- Job: holds a ring on the end of a shaft in a palletizing robot, using one central M10 socket screw, class 12.9 (head 16 mm across, 10 mm high).
- Four places: the inner ring of a taper roller bearing, bore 40 mm with a 1 mm corner radius. The shaft ends 0.5 mm short, and a shim 16 mm across fills that gap.
- One place: a pinion on a 35 mm motor shaft. One place: a bearing's inner ring, 30 mm in bore and 40 mm across; its outer ring starts at 40.4 mm, with the faces level.
- Room at the bearings, from the ring's face: 16 mm deep and 54 mm across (50 mm at the 30 mm ring), screw head included.
- Load: full screw preload, about 45 kN.
- Surroundings: grease in a closed housing; at the 30 mm ring, the open air of a dusty hall.
- Need: 2,400 a year.

The screw pulls at the centre, but the ring to be held starts 20 mm out, so the washer has to clamp by its rim without dishing. I make it 46 mm across, which reaches past the corner radius of the 40 mm ring. At the 30 mm ring it also overlaps the outer ring, by 2.8 mm all round, and would rub on it. So a shim 0.5 mm thick and 38 mm across goes under it there, with a 10.5 mm hole that centres it on the screw; a stock shim of 30 x 42 mm would touch the outer ring too. The shim is a piece of its own, which I ask the designer of that joint to add: cut from 0.5 mm steel strip and deburred, one to every six washers, so 400 a year.

A thick plain disc would push the screw head out of the 16 mm of room. Instead the head sits on a 5 mm floor in an 18 mm counterbore, and the rim round it rises to 14 mm. The head then ends at 15 mm, leaving 1 mm; at the 30 mm ring the shim lifts it to 15.5 mm, leaving 0.5 mm.

Under the head the 45 kN bears on about 88 mm², or 510 MPa. That would crush mild steel, so the bar is tempered 42CrMo4. Each washer is turned, drilled 11 mm, counterbored and parted off. Oil is enough protection inside a greased housing; the washer that stands in the open needs a coat of grease as well.

CAD program (CadQuery, mm):

```python
"""Large washer."""

import cadquery as cq

LEAD = 1  # lead-in chamfer
METRIC = {3: (0.5, 3.4, 5.5, 2.5), 4: (0.7, 4.5, 7, 3), 5: (0.8, 5.5, 8.5, 4), 6: (1, 6.6, 10, 5), 8: (1.25, 9, 13, 6), 10: (1.5, 11, 16, 8),
          12: (1.75, 13.5, 18, 10), 16: (2, 17.5, 24, 14), 20: (2.5, 22, 30, 17)}


def washer(d, seat, m):
    """Clamps by its rim, so it is built up round the screw's head, which lies on the seat."""
    hole, head = METRIC[m][1], METRIC[m][2] + 2
    body = (
        cq.Workplane("XY")
        .circle(d / 2)
        .extrude(seat + m - 1)
        .faces(">Z")
        .workplane()
        .cboreHole(hole, head, m - 1)
    )
    # every corner that stands out, so not the one round the seat
    return (
        body.edges("%CIRCLE")
        .filter(lambda e: abs(e.Center().z - seat) > 1e-3 or e.radius() < head / 2 - 1e-3)
        .chamfer(LEAD / 2)
    )


LARGE_WASHER = washer(46, 5, 10)  # at the 30 mm ring it lies on a shim, 38 across and 0.5 thick, that keeps it off the outer ring

result = LARGE_WASHER
```
